A sliding pinion frees the wheels of a small carriage so that it can be pushed. I need the arm that shifts it. Datum is the axis of an upright shaft, which ends below in a spigot 11.9 mm in diameter and 8 mm long under a 21 mm shoulder. The pinion's axis is level and passes 19.3 mm to one side of the datum. The pinion slides 21 mm, half to each side of the shaft. An 8 mm hardened dowel (m6), pointing down from your arm, runs in the pinion's groove. The tips of the pinion's teeth pass 11 mm below the shoulder. The pin pushes with up to 200 N. It works inside a closed, dry housing; 200 a year.

The pin must reach the pinion's axis at both ends of the stroke, so its radius is the root of 19.3² + 10.5², which is 22 mm. The shaft then turns 57 degrees.

A flat plate does the job: S235, laser-cut, 8 mm thick like the spigot is long. That leaves 3 mm over the teeth. The outline is a 26 mm wide slot shape, with 6.9 mm of steel beside the shaft's hole and 9 mm round the pin. Load is no issue: 200 N x 22 mm = 4.4 N m gives about 5 MPa beside the larger hole.

That hole is 12.2 mm, an easy fit for welding to the spigot. The pin's hole is reamed to 8 mm, and the dowel is set in it with retaining compound.

The part in build123d (millimetres):

```python
"""Clutch crank."""

from build123d import *

CRANK_R = 22
PX = (1, 0, 0)
PY = (0, 1, 0)
PZ = (0, 0, 1)
ON_BASE = (Align.CENTER, Align.CENTER, Align.MIN)
CUT = Mode.SUBTRACT


def at(point, z=PZ, x=None):
    """A place whose z axis points along z."""
    return Location(Plane(point, x_dir=x or (PY if abs(Vector(z).X) > 0.5 else PX), z_dir=z))


def boss(d, length, along, *points, mode=Mode.ADD):
    with Locations(*[at(p, along) for p in points]):
        Cylinder(d / 2, length, align=ON_BASE, mode=mode)


def drill(d, depth, along, *points):
    boss(d, depth, along, *points, mode=CUT)


with BuildPart() as crank:
    with BuildSketch():
        with Locations((CRANK_R / 2, 0)):
            SlotCenterToCenter(CRANK_R, 26)
    extrude(amount=8)
    drill(12.2, 8, PZ, (0, 0, 0))
    drill(8, 8, PZ, (CRANK_R, 0, 0))

result = crank.part
```
